A robot's head must turn slightly more than a full circle before it meets a stop. A lug on the turning head therefore pushes this part along a slideway until it meets a rubber cushion. Heights are from the slideway's floor.

1. Slideway: 280 mm long, 45.2 wide, 20 high, with a 36 mm cushion at each end. Travel is 64 mm either way from the middle.
2. A plate above, from 20 to 29.5 mm, has a slot 32 mm wide and 200 long.
3. The lug's flank begins at 41 mm; the head's skirt is at 66 mm.
4. Push: up to 27 kN, at low speed.
5. Two springs on a 7.94 mm rod, 9.5 mm high, return it to the middle. Each is 11 mm outside, with 44 coils of 1 mm wire, and enters its cushion by 30 mm.
6. 800 a year, outdoors never, dust always.

The plate must hold the part down while the lug reaches it from above, so it has a wide foot and a narrow post, cut from one piece of C45 bar. The foot keeps the bar's own 44.45 mm width, which already fits the slideway, and only the post is milled out.

Cushions and travel leave 280 − 72 − 128 = 80 mm for the foot. It is 19.5 mm high, with 0.5 mm of play under the plate. The post is 36 by 30 mm and 62 mm high in all: it overlaps the lug by 21 mm and clears the skirt by 4. At 27 kN it bends at its root at 27,000 × 32 / 6,480 = 133 MPa.

The springs need pockets. Without them only 30 mm would be left at the end of travel, less than the coils' solid length. Two 12 mm bores, 34 mm deep, leave 64 mm. An 8.8 mm hole joins them for the rod.

The part in CadQuery (millimetres):

```python
"""Stop slider."""

import cadquery as cq

SLIDER_FOOT = (80, 44.45, 19.5)
SLIDER_POST = (36, 30, 62)
STOP_ROD_Z = 9.5
SPRING_BORE = 12
SPRING_IN_SLIDER = 34
SLIDER_ROD_HOLE = 8.8

slider = (
    cq.Workplane("XY")
    .box(*SLIDER_FOOT, centered=(True, True, False))
    .union(cq.Workplane("XY").box(*SLIDER_POST, centered=(True, True, False)))
)

# way of the rod
slider = slider.faces(">X").workplane(origin=(0, 0, STOP_ROD_Z)).hole(SLIDER_ROD_HOLE)

# spring seats
for end in (">X", "<X"):
    slider = slider.faces(end).workplane(origin=(0, 0, STOP_ROD_Z)).hole(SPRING_BORE, SPRING_IN_SLIDER)

result = slider
```
